This body joins the crank of a hand brace to its spindle and holds the ratchet. Datum: the spindle axis x, positive towards the brace's head, which the user pushes on, and the arm axis y, which crosses it at x = 0.

- Spindle: 13.95 mm journals; its 20.8 mm shoulder pushes at x = −33 with 400 N.
- A 2 mm retaining plate enters from −y at x = −24.5 to −22.5, its straight edge at y = −4.
- Two pawls, 6.9 mm round and 18 mm long, lie end to end from x = 0 on an axis at y = 8.2, and go in from opposite ends. At 25 N·m the working one pushes sideways with about 4 kN.
- A 5.95 mm plunger at y = 20 slides 3 mm each way; its 4 mm square pin reaches in to the pawls and needs end stops.
- The crank, a 12 mm steel rod, ends at y = 24.
- Covers with M27 × 1 threads close both ends, starting at x = ±10.5.

Make 5,000 a year, for dusty, damp use.

Three parallel bores and an arm across them share one body, so I cast it in 42CrMo4 by the lost-wax process and machine only the fits. Brass would yield beside the pawls, where the wall is estimated at up to 290 MPa.

The barrel is 29 mm across, which leaves 2.8 mm over the 7 mm pawl bore. That bore runs right through, so each pawl slides in from its own end. The thinnest wall over the pawls is 1.1 mm, at the relief behind each thread; it needs watching in test.

The eight-sided arm is 20 mm across flats and ends at y = 60. Its 12.1 mm socket holds the rod for 36 mm, three diameters, with a gap for braze. Below it a cored slot, 4.2 by 10 mm, guides the square pin and stops it after 3 mm each way.

The 21 mm nose gives the spindle's shoulder its thrust face, and a 2.2 mm cross slot takes the plate. Nickel plating follows brazing.

The part in FreeCAD (millimetres):

```python
"""Housing."""

import math

import FreeCAD as App
import Part
from FreeCAD import Vector

LOOSE = 0.2
CORNER = 0.5
BARREL_D, BARREL_HALF, ARM_AF, ARM_L, ARM_BLEND = 29, 10.5, 20, 60, 5
COLLAR_L = 22.5
BOSS_D, BOSS_PITCH, BOSS_L, RELIEF_W, LEAD_IN = 27, 1, 7.5, 1.5, 0.6  # M27x1 at both ends
NOSE_D, SOCKET_D, BOW_Y = 21, 12.1, 24  # the socket leaves a gap for the braze
KEY_X, KEY_T, KEY_Y = -24.5, 2, 4  # the retaining plate; the front cover closes over it
NOSE_X = -BARREL_HALF - COLLAR_L
BOSS_X = BARREL_HALF + BOSS_L
SELECTOR_D = 6
SELECTOR_Y = 20
SHIFT = 3
SPINDLE_D = 14
PAWL_D = 7
PAWL_Y = 8.2
SQUARE = 4
GUIDE_W = SQUARE + LOOSE


def rod(d, start, end, y=0):
    """A round along X."""
    return Part.makeCylinder(d / 2, end - start, Vector(start, y, 0), Vector(1, 0, 0))


def relief(d, pitch):
    """Diameter of the groove behind an outside thread."""
    return d - 1.4 * pitch


def upright_edges(box):
    """The edges of a box that run along Y."""
    return [e for e in box.Edges if abs(e.Curve.Direction.y) > 0.5]


def chamfer_end(shape, x):
    """Lead-in on every round edge of the end face at x."""
    edges = [e for e in shape.Edges if abs(e.CenterOfMass.x - x) < 1e-4]
    return shape.makeChamfer(LEAD_IN, edges)


def housing_casting(start, end):
    """The barrel with its eight-sided arm, before any machining."""
    arm = Part.makeBox(ARM_AF, ARM_L, ARM_AF, Vector(-ARM_AF / 2, 0, -ARM_AF / 2))
    arm = arm.makeChamfer(ARM_AF * (1 - math.sqrt(0.5)), upright_edges(arm))
    # the arm's end is bevelled all round
    bevel = Part.makeCone(
        ARM_AF / 2 - 2 + ARM_L, ARM_AF / 2 - 2, ARM_L, Vector(0, 0, 0), Vector(0, 1, 0)
    )
    casting = arm.common(bevel).fuse(rod(BARREL_D, start, end)).removeSplitter()
    # the blend runs round the foot of the arm, where it meets the barrel
    reach = ARM_AF / 2 + 1
    foot = App.BoundBox(-reach, 5, -reach, reach, BARREL_D / 2 + 0.5, reach)
    return casting.makeFillet(
        ARM_BLEND, [e for e in casting.Edges if foot.isInside(e.CenterOfMass)]
    )


def arm_hollow(socket_d):
    """The crank's socket, and under it the cored slot that guides and stops the square pin"""
    slot_l = 2 * SHIFT + SQUARE
    slot = Part.makeBox(slot_l, BOW_Y, GUIDE_W, Vector(-slot_l / 2, 0, -GUIDE_W / 2))
    slot = slot.makeFillet(CORNER, upright_edges(slot))
    socket = Part.makeCylinder(socket_d / 2, ARM_L, Vector(0, BOW_Y, 0), Vector(0, 1, 0))
    return slot.fuse(socket)


neck = BARREL_HALF + RELIEF_W
housing = housing_casting(NOSE_X, BOSS_X).common(
    Part.makeBox(
        2 * BARREL_HALF, 3 * ARM_L, 2 * BARREL_D,
        Vector(-BARREL_HALF, -1.5 * ARM_L, -BARREL_D),
    )
)
housing = housing.fuse(rod(relief(BOSS_D, BOSS_PITCH), -neck, neck))
housing = housing.fuse(chamfer_end(rod(BOSS_D, neck, BOSS_X), BOSS_X))
housing = housing.fuse(chamfer_end(rod(BOSS_D, -BOSS_X, -neck), -BOSS_X))
housing = housing.fuse(rod(NOSE_D, NOSE_X, -BOSS_X))
housing = housing.cut(rod(SPINDLE_D, NOSE_X, BOSS_X)).removeSplitter()
housing = chamfer_end(housing, NOSE_X)
housing = housing.cut(rod(PAWL_D, NOSE_X, BOSS_X, y=PAWL_Y))  # each pawl slides in from its own end
housing = housing.cut(rod(SELECTOR_D, -BARREL_HALF, BARREL_HALF, y=SELECTOR_Y))
housing = housing.cut(arm_hollow(SOCKET_D))
housing = housing.cut(
    Part.makeBox(
        KEY_T + LOOSE, NOSE_D, NOSE_D,
        Vector(KEY_X - LOOSE / 2, -KEY_Y - NOSE_D, -NOSE_D / 2),
    )
)

result = housing.removeSplitter()
Part.show(result)
```
